Two 6003 bearings carry a drone motor's shaft. Something must hold their inner rings apart, so that the shaft's end screw can be tightened hard without loading the balls.

- Shaft: 17 mm, turning at up to 2,500 rpm.
- Inner rings: 22.8 mm outside, with 23 mm between their faces.
- Round the gap stands a fixed sleeve of 31 mm bore, which holds the outer rings apart.
- The screw clamps with up to 12 kN.
- Both bearings are fitted before the shaft, which then goes in blind from above. The piece must wait near enough to centre for the shaft to find it.
- 1,200 a year.

The blind assembly shapes this piece. A plain tube would drop to one side between the bearings and block the shaft. So it has a collar in the middle, 30.4 mm across and 7 mm long, which keeps it within 0.3 mm of centre in the fixed sleeve. Chamfers of 0.8 mm in both ends of the bore then catch the shaft. Once in place, the shaft centres the piece and the collar runs free of the sleeve.

The tube itself is 22 mm outside, within the inner rings, and 17.1 mm inside. At its chamfered ends 105 mm² remains, so 12 kN gives about 114 MPa, well within 6061-T6.

It is turned from tube, parted off long and faced to 23 mm, as its two faces must match the outer sleeve's length.

The model, in FreeCAD:

```python
"""Shaft spacer. Between the inner rings, so that the shaft's screw doesn't clamp through the balls. Its collar centres it in the outer spacer until the shaft comes"""

import FreeCAD as App
import Part
from FreeCAD import Vector

BEARING_BORE = 17
BEARING_W = 10
BEARING_ZS = (42, 75)
BASE_LIP_D = 31
COLLAR_D, COLLAR_L = BASE_LIP_D - 0.6, 7  # on the shaft's spacer
SPACER_L = BEARING_ZS[1] - BEARING_ZS[0] - BEARING_W
SHAFT_NECK_D = 22


def turned(profile):
    """A solid of revolution about Z from (radius, z) points."""
    points = [Vector(radius, 0, z) for radius, z in profile]
    face = Part.Face(Part.makePolygon(points + points[:1]))
    return face.revolve(Vector(0, 0, 0), Vector(0, 0, 1), 360)


bore, r, lead = BEARING_BORE / 2 + 0.05, SHAFT_NECK_D / 2, 0.8
collar = [(r, (SPACER_L - COLLAR_L) / 2), (COLLAR_D / 2, (SPACER_L - COLLAR_L) / 2), (COLLAR_D / 2, (SPACER_L + COLLAR_L) / 2), (r, (SPACER_L + COLLAR_L) / 2)]

result = turned([(bore, lead), (bore + lead, 0), (r, 0), *collar, (r, SPACER_L), (bore + lead, SPACER_L), (bore, SPACER_L - lead)])
Part.show(result)
```
